Between a servo motor's frame and its brake stands a wall that carries the rear bearing. Stations run rearward from the frame's end face, angles from the connector side.
- Frame: 176 mm across flats, bore 166 JS6, four M8 threads on a 183 mm circle from 30°.
- Bearing: held in a steel sleeve 74.1 mm outside and 19.5 mm long, whose rear end lies at +3 mm. A wave spring behind the bearing pushes rearward with 300 N. Radial load 1,320 N.
- Shaft: 29 mm where it passes through.
- Brake magnet: 149.9 mm across, seats at +9 mm, with three M6 screws on a 134 mm circle from 45°. It reacts 80 N m.
- Brake housing: 160 mm bore, seats at +9 mm, with four M6 screws on the 183 mm circle from 60°.
- Coil ends fill 114 to 152 mm diameter up to -3.5 mm.
- Both outer joints must keep out coolant. 3,000 a year.

One wall has to centre three things: the bearing, the brake and the brake's housing. It is gravity die cast in A356, turned on both sides so that its seats run true, then drilled, tapped and painted.

The plate is 9 mm thick, which gives the M6 threads one and a half diameters. The brake's 80 N m puts 80/0.067 = 1,190 N on its three screws together.

The bearing hub reaches forward to -16.5 mm, inside the coil ends, and so costs the motor no length. It is 84 mm across, with 5 mm of wall round the sleeve. The sleeve's seat is 74 H6, for a shrink fit of 0.1 mm. A 6 mm floor with a 33 mm hole takes the spring.

Spigots 7 mm long stand on both sides, each with a groove for a 2 mm O-ring. The frame's has 0.02 mm of play, because it centres the rotor; the housing's has 0.1 mm.

The model, in build123d:

```python
"""Rear shield."""

from math import cos, radians, sin
from build123d import *

CLEARANCE = {3: 3.4, 4: 4.5, 5: 5.5, 6: 6.6, 8: 9.0, 10: 11.0}
GRAVITY_STOCK = 1.5
LEAD = 0.5  # lead-in chamfer of seats and spigots
CAST_EDGE = 0.5
SPIGOT_PLAY = 0.1  # on the diameter
SHIELD_PLAY = 0.02  # of the two shields in the frame, which centre the rotor in the stator
SPIGOT_LONG = 7
GROOVE_FROM = 2
GROOVE_WIDE = 2.8
GROOVE_DEEP = 1.55
FLANGE = 180
LAND = 124
FRAME_SCREW_CIRCLE, FRAME_SCREW_ANGLE = 183, 30
REAR_BEARING, REAR_BEARING_AT = (30, 62, 16), 190  # 6206
WAVE_SPRING_HIGH = 3
SLEEVE, SLEEVE_LONG = 74, 19.5
FRAME_FLAT = 114
FRAME_END_AT = 206
FRAME_DIAGONAL = 174  # across the corner channels
FRAME_REAR_BORE = 166
REAR_FLANGE, REAR_THICK, REAR_HUB, REAR_HOLE, REAR_RING_BORE = 175, 9, 84, 33, 157
HOUSING_BORE = 160
HOUSING_SCREW_ANGLE = 60
BRAKE = 150
BRAKE_CIRCLE = 134
BRAKE_SCREW_ANGLE = 45


def ring_of(circle, count, first):
    """Points evenly round a circle of that diameter, the first at that angle."""
    turns = [radians(first + k * 360 / count) for k in range(count)]
    return [(circle / 2 * cos(t), circle / 2 * sin(t)) for t in turns]


FRAME_SCREWS = ring_of(FRAME_SCREW_CIRCLE, 4, FRAME_SCREW_ANGLE)
HOUSING_SCREWS = ring_of(FRAME_SCREW_CIRCLE, 4, HOUSING_SCREW_ANGLE)
BRAKE_SCREWS = ring_of(BRAKE_CIRCLE, 3, BRAKE_SCREW_ANGLE)


def outline(points, plane=Plane.XY):
    """A closed sketch through points; a third number rounds that corner."""
    with BuildSketch(plane) as sketch:
        with BuildLine():
            Polyline([p[:2] for p in points], close=True)
        make_face()
        for x, y, *radius in points:
            if radius:
                fillet(sketch.vertices().sort_by_distance((x, y, 0))[0], radius[0])
    return sketch.sketch


def section(*points):
    """A half section (radius, z) to revolve about the axis."""
    return outline(points, Plane.XZ)


def band(bore, outside, low, high):
    """The half section of a plain ring."""
    return section((bore / 2, low), (outside / 2, low), (outside / 2, high), (bore / 2, high))


def spigot_path(diameter, root, way, play=SHIELD_PLAY):
    """(radius, z) along a spigot from its root to its end, with the O-ring's groove and a lead-in."""
    r, floor = (diameter - play) / 2, diameter / 2 - GROOVE_DEEP
    steps = [(r, 0), (r, GROOVE_FROM), (floor, GROOVE_FROM), (floor, GROOVE_FROM + GROOVE_WIDE),
             (r, GROOVE_FROM + GROOVE_WIDE), (r, SPIGOT_LONG - LEAD), (r - LEAD, SPIGOT_LONG)]
    return [(radius, root + way * z) for radius, z in steps]


def rim_at(piece, z):
    """The outline of a piece's widest flat face at that level."""
    faces = piece.faces().filter_by(Plane.XY).filter_by_position(Axis.Z, z - 0.01, z + 0.01)
    return max(faces, key=lambda face: face.bounding_box().size.X).outer_wire()


def frame_corner(across, inset=0):
    """One corner channel, from the +x flat to the +y flat; it leaves room for a mounting bolt and its key."""
    flat, edge = across / 2, FRAME_FLAT / 2 - inset
    foot = (FRAME_DIAGONAL / 2 - inset) * 2 ** 0.5 - edge
    return [(flat, edge, 2), (foot, edge, 6), (edge, foot, 6), (edge, flat, 2)]


def four_times(points):
    return [(x * c - y * s, x * s + y * c, *r) for c, s in ((1, 0), (0, 1), (-1, 0), (0, -1)) for x, y, *r in points]


SLEEVE_FLOOR = REAR_BEARING_AT + REAR_BEARING[2] + WAVE_SPRING_HIGH - FRAME_END_AT
REAR_HUB_END = SLEEVE_FLOOR - SLEEVE_LONG


def rear_shield_casting():
    s, front, back = GRAVITY_STOCK, -SPIGOT_LONG - GRAVITY_STOCK, REAR_THICK + SPIGOT_LONG + GRAVITY_STOCK
    inner, outer, hole = FRAME_REAR_BORE / 2 + s, HOUSING_BORE / 2 + s, REAR_HOLE / 2 - s
    with BuildPart() as casting:
        edge = four_times(frame_corner(REAR_FLANGE, 0.5))
        small = [(x * 0.99, y * 0.99, r) for x, y, r in edge]
        loft([outline(edge, Plane.XY.offset(-s)).face(), outline(small, Plane.XY.offset(REAR_THICK + s)).face()], ruled=True)
        revolve(band(0, 2 * inner + 1, front, back), mode=Mode.SUBTRACT)
        revolve(section(
            (hole, SLEEVE_FLOOR - s), (SLEEVE / 2 - s - 0.9, SLEEVE_FLOOR - s, 2), (SLEEVE / 2 - s, REAR_HUB_END - s),
            (REAR_HUB / 2, REAR_HUB_END - s), (REAR_HUB / 2 + 0.9, 0, 3), (REAR_RING_BORE / 2 - 0.4, 0, 2), (REAR_RING_BORE / 2, front),
            (inner, front), (inner + 0.3, -s, 1.2), (inner + 1.8, -s), (inner + 1.8, REAR_THICK + s), (outer + 0.3, REAR_THICK + s, 2), (outer, back),
            (BRAKE / 2 - s, back), (BRAKE / 2 - s - 0.4, REAR_THICK + s, 2), (hole + 0.5, REAR_THICK + s)))
    return casting.part


sleeve, brake, hole, back = SLEEVE / 2, BRAKE / 2, REAR_HOLE / 2, REAR_THICK + SPIGOT_LONG
with BuildPart() as shield:
    add(rear_shield_casting())
    revolve(section(
        (FLANGE, 0), *spigot_path(FRAME_REAR_BORE, 0, -1), (LAND / 2, -SPIGOT_LONG), (LAND / 2, REAR_HUB_END),
        (sleeve + LEAD, REAR_HUB_END), (sleeve, REAR_HUB_END + LEAD), (sleeve, SLEEVE_FLOOR), (hole, SLEEVE_FLOOR),
        (hole, REAR_THICK), (brake, REAR_THICK), (brake, back - LEAD), (brake + LEAD, back),
        *spigot_path(HOUSING_BORE, REAR_THICK, 1, SPIGOT_PLAY)[::-1], (FLANGE, REAR_THICK)), mode=Mode.INTERSECT)
    chamfer(rim_at(shield, REAR_THICK).edges(), CAST_EDGE)  # the other rim lies within the frame's end face
    for points, diameter in ((FRAME_SCREWS, CLEARANCE[8]), (HOUSING_SCREWS, 6), (BRAKE_SCREWS, 6)):
        with Locations(*points):
            Hole(diameter / 2)

result = shield.part
```
